Two camera leads, 2.2 and 1.7 mm thick, enter a hollow steel shaft that turns 95 degrees each way about them. They come in from the side in a tight bend, and the edge of the steel bore would wear through their jackets. Design the piece that protects them at this mouth. The shaft's end has a 10 mm seat, 3.5 mm deep, and behind it a 6.5 mm bore. A cover lies 3.6 mm beyond the shaft's end. The piece must stay in place without glue, in a dry, sealed room from -20 to 55 °C. One goes into each camera, 200 a year.

What the leads rub on should be smooth, slippery and without an edge. Acetal gives that dry, and at 200 a year I turn it from bar; a mould wouldn't pay for itself.

The bore is 6 mm. That passes both leads side by side, 3.9 mm together, and stands a quarter of a millimetre inside the steel bore behind it, so they meet plastic first. The mouth is rounded with a 1.6 mm radius by the boring bar, out of a wall of 2 mm.

The bush is 3.8 mm long and stands 0.3 mm proud of the shaft's end, which keeps the leads off the steel rim. Its outside is 10.08 mm, a press fit in the 10 mm seat. From 20 down to -20 °C acetal shrinks about 0.04 mm more than the steel, which takes half of the 0.08 mm squeeze, and over the months the acetal relaxes by about half as well. So an old bush may sit loose in hard frost. It still stays in without glue, since the cover lies only 3.3 mm beyond its mouth and the seat is 3.5 mm deep. The thicker lead, bent across the mouth, leaves it 1.1 mm of that way, and any pull on the leads presses it back into the seat. A 0.3 mm chamfer at the inner end starts it in the seat.

The part in CadQuery (millimetres):

```python
"""Lead bush. Its rounded mouth is all that the camera's leads touch where the hollow shaft turns about them.
z = 0 is its inner end, on the floor of the seat, 3.5 below the shaft's end; the mouth points to +z."""

import cadquery as cq

PRESS = 0.04
LEAD_BUSH = (6, 10, 3.8)

inside, outside, long = LEAD_BUSH[0] / 2, LEAD_BUSH[1] / 2 + PRESS, LEAD_BUSH[2]
bush = (
    cq.Workplane("XY")
    .circle(outside)
    .circle(inside)
    .extrude(long)
    .faces("<Z")
    .edges(cq.selectors.RadiusNthSelector(-1))
    .chamfer(0.3)
    .faces(">Z")
    .edges(cq.selectors.RadiusNthSelector(0))
    .fillet(1.6)
)

result = bush
```
